- Wanted: the small block on a motor's rear cover through which the encoder cable leaves. It shuts in the cable's rubber bush and keeps it squeezed.
- Seat on the cover, the datum: 24.6 × 16.2 mm with 1.5 mm corners, flat, with the cable hole at its centre. The cover is polycarbonate.
- Bush: flange 11.6 mm across, standing 6.4 mm above the seat when free and to be squeezed by 1 mm. Above it a neck of 9.3 mm free diameter on a 6.8 mm cable, whose rubber wall is to be squeezed by a fifth.
- The block may rise 25 mm above the seat.
- The joint to the cover must be watertight to IP55 and is never opened. About 90 °C at most.
- It is in plain sight, beside a glossy cover.
- 50,000 a year.

The joint is permanent and the cover is polycarbonate, so the block is moulded in PC V0 and can be welded ultrasonically round its rim. A polished cavity gives it the cover's gloss.

Two flat faces don't weld reliably watertight, so the rim has an energy director: an unbroken ridge along its middle, 0.5 mm high with a 60° point, which melts away in the weld.

The foot is 24.4 × 16 mm, 0.1 mm clear all round in the seat. The inside is 5.4 mm high, which takes 1 mm out of the 6.4 mm flange. The hole in the roof is 8.8 mm. It squeezes the neck's wall from 1.25 to 1.0 mm on the cable.

Walls and roof are 1.6 mm thick throughout, which avoids sink marks on the glossy faces, and the block stands 7 mm above the seat once it is welded. The sides have 2° of draft, and the top edge is rounded to 0.8 mm. The block parts at its rim, and one pin forms the hole, so the tool needs no slide.

CAD program (build123d, mm):

```python
"""Encoder outlet."""

from build123d import *

BLOCK_W = 24.4
BLOCK_L = 16
BLOCK_H = 7
BLOCK_WALL = 1.6
BUSH_D = 8.8
RIDGE_H = 0.5

rim_middle = RectangleRounded(BLOCK_W - BLOCK_WALL, BLOCK_L - BLOCK_WALL, 1.1).wire()

with BuildPart() as block:
    with BuildSketch():
        RectangleRounded(BLOCK_W, BLOCK_L, 1.4)
    extrude(amount=BLOCK_H, taper=2)
    fillet(block.edges().group_by(Axis.Z)[-1], 0.8)
    with BuildSketch():
        RectangleRounded(BLOCK_W - 2 * BLOCK_WALL, BLOCK_L - 2 * BLOCK_WALL, 0.8)
    extrude(amount=BLOCK_H - BLOCK_WALL, taper=2, mode=Mode.SUBTRACT)
    fillet(block.faces().filter_by(Plane.XY).sort_by(Axis.Z)[1].edges(), 0.5)
    Hole(BUSH_D / 2)
    # energy director: a 60 degree ridge below the rim, with its root sunk in the wall
    with BuildSketch(Plane(rim_middle @ 0, x_dir=(0, 0, -1), z_dir=rim_middle % 0)):
        side = RIDGE_H * 3 ** 0.5
        Polygon((RIDGE_H, 0), (-RIDGE_H / 2, side / 2), (-RIDGE_H / 2, -side / 2), align=None)
    sweep(path=rim_middle)

result = block.part
```
